- The fixed backbone of a small outer-rotor motor: it holds bearings, wound core and circuit board, and leads 11 W of heat down to the cover.
- Datum: the cover's seat, z = 0, on the axis.
- Bearings 15 × 21 × 4 mm: the lower at z = 1.8 to 5.8, the upper at z = 14 to 18. A wave washer, 20.7 × 17.7 mm, fills z = 5.8 to 6.35.
- A circlip turns at z = 0.3 to 1.3, radius 10.75.
- Core: bore 24.06 mm with a flat 11.56 mm from the axis at 270°, z = 5 to 20.05. Its leads hang to z = 2.1, inside radius 19.3.
- A plug 9.8 × 1.4 mm passes down at radius 19.5, at 90°.
- Rotor's lower edge: z = 4, 49 mm across.
- Cover: 47.4 mm socket, lip to z = 0.9; four M2 screws at radius 21.3, on the diagonals.
- Board: top at z = -4, M2 screws at radius 18, at 65°, 205° and 335°.
- 0.5 N m; 1,500 a year.

Everything that must run true to the rotor sits on one tube, so both bearing seats and the core's seat are turned in a single chucking. Aluminium 6061 carries the heat down.

The tube is 24 mm outside, with 21.02 mm seats. Between them a 19.4 mm land gives the upper bearing a shoulder and the washer its stop. A flat 11.5 mm from the axis clocks the core and still leaves 1 mm of wall over the seats. The core stands on a 26 mm shoulder.

The flange is 49 mm across and ends at z = 3.5, 0.5 mm below the rotor. A ring-shaped channel, 1.5 mm deep and out to 38.8 mm, gives the leads their room and leaves 2 mm of floor. The slot for the plug follows the radius. It is 3.2 mm wide, since the straight plug needs about 2 mm in the curve.

Three milled posts, 4 mm long, carry the board. Their uneven angles let it fit only one way.

CAD program (CadQuery, mm):

```python
"""Stator base."""

import math
import cadquery as cq

BODY_D = 49
LENGTH = 33.5
ROTOR_H = 20.5
RUNNING_GAP = 0.5
EDGE = 0.3  # chamfer of outside edges and lead-ins
M2 = 2
FINGER_H = 2
MAGNET_H = 15
BEARING_D = 21
BEARING_W = 4
OUTER_RING_BORE = 19.4
SEAT_D = BEARING_D + 0.02  # the upper outer ring is bonded in; the lower one slides
WAVE_H = 0.55
SPIGOT_D, SPIGOT_H, SPIGOT_PLAY = 47.4, 1, 0.06  # centres the cover
TUBE_D, TUBE_FLAT = 24, 11.5  # the flat clocks the laminations
CORE_SHOULDER_D = 26
CLIP_ROOM_D, CLIP_ROOM_H = 23, 1.8
WIRE_WAY_D, WIRE_WAY_DEPTH = 38.8, 1.5  # ring-shaped room under the coils
LEAD_SLOT_R, LEAD_SLOT_W, LEAD_SLOT_ARC = 19.5, 3.2, 24  # passes the phase plug
POST_D, POST_H, POST_R, POST_ANGLES = 4.5, 4, 18, (65, 205, 335)  # uneven, so the board fits one way
COVER_SCREW_R = 21.3
COVER_SEAT = 9
RING_Z = LENGTH - ROTOR_H
FLANGE_Z = RING_Z - RUNNING_GAP
STACK_Z = 14
LOWER_BEARING_Z = 10.8
TUBE_TOP = 29.5
FINGER_Z = STACK_Z + MAGNET_H - FINGER_H  # the upper bearing's top; like the other _Z heights, it counts from 9 mm below the datum
UPPER_BEARING_Z = FINGER_Z - BEARING_W
FLANGE_T = FLANGE_Z - COVER_SEAT
CORE_SEAT = STACK_Z - COVER_SEAT
TUBE_H = TUBE_TOP - COVER_SEAT
UPPER_SEAT = UPPER_BEARING_Z - COVER_SEAT
LOWER_SEAT = LOWER_BEARING_Z + BEARING_W + WAVE_H - COVER_SEAT
DIAGONALS = (45, 135, 225, 315)


def polar(radius, angle):
    return radius * math.cos(math.radians(angle)), radius * math.sin(math.radians(angle))


POSTS = [polar(POST_R, angle) for angle in POST_ANGLES]
COVER_SCREWS = [polar(COVER_SCREW_R, angle) for angle in DIAGONALS]


def lead_slot():
    inner, outer = LEAD_SLOT_R - LEAD_SLOT_W / 2, LEAD_SLOT_R + LEAD_SLOT_W / 2
    start, end = 90 - LEAD_SLOT_ARC / 2, 90 + LEAD_SLOT_ARC / 2
    return (
        cq.Workplane("XY")
        .moveTo(*polar(inner, start))
        .threePointArc(polar(inner, 90), polar(inner, end))
        .tangentArcPoint(polar(outer, end), relative=False)
        .threePointArc(polar(outer, 90), polar(outer, start))
        .tangentArcPoint(polar(inner, start), relative=False)
        .close()
        .extrude(FLANGE_T)
    )


spigot = SPIGOT_D - SPIGOT_PLAY

# half section, as (radius, z)
section = [
    (CLIP_ROOM_D / 2, 0),
    (spigot / 2 - EDGE, 0), (spigot / 2, EDGE),
    (spigot / 2, SPIGOT_H),
    (BODY_D / 2, SPIGOT_H),
    (BODY_D / 2, FLANGE_T - EDGE), (BODY_D / 2 - EDGE, FLANGE_T),
    (CORE_SHOULDER_D / 2, FLANGE_T),
    (CORE_SHOULDER_D / 2, CORE_SEAT),
    (TUBE_D / 2, CORE_SEAT),
    (TUBE_D / 2, TUBE_H - EDGE), (TUBE_D / 2 - EDGE, TUBE_H),
    (SEAT_D / 2 + EDGE, TUBE_H), (SEAT_D / 2, TUBE_H - EDGE),
    (SEAT_D / 2, UPPER_SEAT),
    (OUTER_RING_BORE / 2, UPPER_SEAT),
    (OUTER_RING_BORE / 2, LOWER_SEAT),
    (SEAT_D / 2, LOWER_SEAT),
    (SEAT_D / 2, CLIP_ROOM_H + EDGE), (SEAT_D / 2 + EDGE, CLIP_ROOM_H),
    (CLIP_ROOM_D / 2, CLIP_ROOM_H),
]
base = cq.Workplane("XZ").polyline(section).close().revolve(360, (0, 0, 0), (0, 1, 0))

wire_way = (
    cq.Workplane("XY", origin=(0, 0, FLANGE_T))
    .circle(WIRE_WAY_D / 2)
    .circle(CORE_SHOULDER_D / 2)
    .extrude(-WIRE_WAY_DEPTH)
)
flat = (
    cq.Workplane("XY", origin=(0, -TUBE_FLAT - TUBE_D / 2, CORE_SEAT))
    .box(TUBE_D, TUBE_D, TUBE_H, centered=(True, True, False))
)
posts = cq.Workplane("XY").pushPoints(POSTS).circle(POST_D / 2).extrude(-POST_H)

result = (
    base.cut(wire_way)
    .cut(flat)
    .cut(lead_slot())
    .union(posts)
    .copyWorkplane(cq.Workplane("XY", origin=(0, 0, FLANGE_T)))
    .pushPoints(POSTS + COVER_SCREWS)
    .hole(M2)
)
```
